The cast arm of a teaching microscope is hollow and open at the top. This part closes the opening around the seat of the viewing head. Positions in mm: X right and Y rearward from the head's vertical axis, heights from the middle of the arm's top face, which falls 0.6° to each side as casting draft.

- Opening: sides at X ±36.9, rear at Y 80.9. The front bows forward 5 mm to Y -31.4. Corner radii are about 6 at the front and 4 at the rear.
- Supports lie 1.5 below the middle of the top face, with M2 threads at (±29.1, -24.4) and (±33.5, 69).
- The head's round flange, 59 across, is lowered 3.4 to the right of the axis, then slid left onto it. The cover is already fitted by then.
- The fitted head turns all round, with its floor 1 mm above the arm.
- The cover is in full view on a white arm and is wiped with 70% ethanol, at 5 to 40 °C.
- 4,000 a year.

The supports lie 1.5 mm down and the head sweeps 1 mm above the arm, so a flat 1.5 mm sheet fills the recess, flush along the arm's middle. At the long sides the casting's draft leaves the cover about 0.4 mm proud, still 1 mm below the head, so its top edges are lightly broken before painting. Laser cutting gives the bowed outline and the opening without a tool, which suits 4,000 a year. Aluminium 5052-H32 is painted white to match the arm.

The outline leaves about 0.2 mm to the casting all round. The head's opening is a slot, 59.4 wide and 62.8 mm long, so the 59 mm flange can come down 3.4 mm to the right and slide home with 0.2 mm to spare each side. A round hole of 62.8 mm would break through the front edge. Even the slot leaves a strip only about 1.5 mm wide there.

Four 2.4 mm holes are countersunk to 4.5 mm, so M2 heads lie flush under the turning head. The countersinks go 1.05 mm deep and leave 0.45 mm of straight hole.

The part in build123d (millimetres):

```python
"""Arm cover. Z = 0 is its underside, 1.5 below the middle of the arm's top face."""

from collections import namedtuple
from math import cos, radians, sin
from build123d import *

HALF = 40.5
ARM_FRONT = -35
ARM_TOP = 284
PLUG_Y = 69
ARM_POCKET = 81
ARM_COVER_Z = ARM_TOP - 1.5
FLANGE_D, HEAD_SHIFT = 59, 3.4  # the head comes down so far to the right, then slides home
CUT = Mode.SUBTRACT
DOWN = (0, 0, -1)


def polar(r, angle, *z):
    return (r * cos(radians(angle)), r * sin(radians(angle)), *z)


def facing(at, way):
    return Location(Plane(at, z_dir=way))


def bowed(half, front, rear, bow, r, rear_r=1.5):
    """A plan with straight sides and a bowed front."""
    with BuildSketch() as sketch:
        with BuildLine():
            Polyline((half, front + bow), (half, rear), (-half, rear), (-half, front + bow))
            ThreePointArc((-half, front + bow), (0, front), (half, front + bow))
        make_face()
        fillet(sketch.vertices().group_by(Axis.Y)[0], r)
        fillet(sketch.vertices().group_by(Axis.Y)[-1], rear_r)
    return sketch.sketch


PITCH = {2: 0.4, 2.5: 0.45, 3: 0.5, 4: 0.7, 5: 0.8}
Bore = namedtuple("Bore", "kind d depth way at pitch sink")


def holes(kind, d, depth, way, *places, pitch=0, sink=0):
    """Holes to drill, ream or tap; sink is the diameter of a countersink."""
    return [Bore(kind, d, depth, tuple(way), tuple(at), pitch or (PITCH[d] if kind == "tap" else 0), sink) for at in places]


def drill(bores):
    tools = []
    for b in bores:
        r, core, deep = b.d / 2, (b.d - b.pitch) / 2, b.depth + 3 * b.pitch
        mouth = [(b.sink / 2 + 0.5, -0.5), (r, b.sink / 2 - r)] if b.sink else [(r, -0.5)]
        section = dict.fromkeys([(0, -0.5), *mouth, (r, b.depth), (core, b.depth), (core, deep), (0, deep + 0.6 * core)])
        tools.append(facing(b.at, b.way) * Solid.revolve(Face(Wire.make_polygon([(x, 0, z) for x, z in section])), 360, Axis.Z))
    if tools:
        add(tools, mode=CUT)


def arm_pocket(play=0):
    return bowed(HALF - 3.5 - play, ARM_FRONT + 3.5 + play, ARM_POCKET - play, 5, 6, 4)


ARM_SCREWS = [polar(38, -140), polar(38, -40), (-33.5, PLUG_Y), (33.5, PLUG_Y)]
ARM_COVER_HOLES = holes("drill", 2.4, 2.5, DOWN, *[(x, y, ARM_TOP - ARM_COVER_Z) for x, y in ARM_SCREWS], sink=4.5)
drilled = True

with BuildPart() as cover:
    with BuildSketch():
        add(arm_pocket(0.25))
        SlotCenterPoint((HEAD_SHIFT / 2, 0), (HEAD_SHIFT, 0), FLANGE_D + 0.4, mode=CUT)
    extrude(amount=ARM_TOP - ARM_COVER_Z)
    drill(ARM_COVER_HOLES if drilled else [])

result = cover.part
```
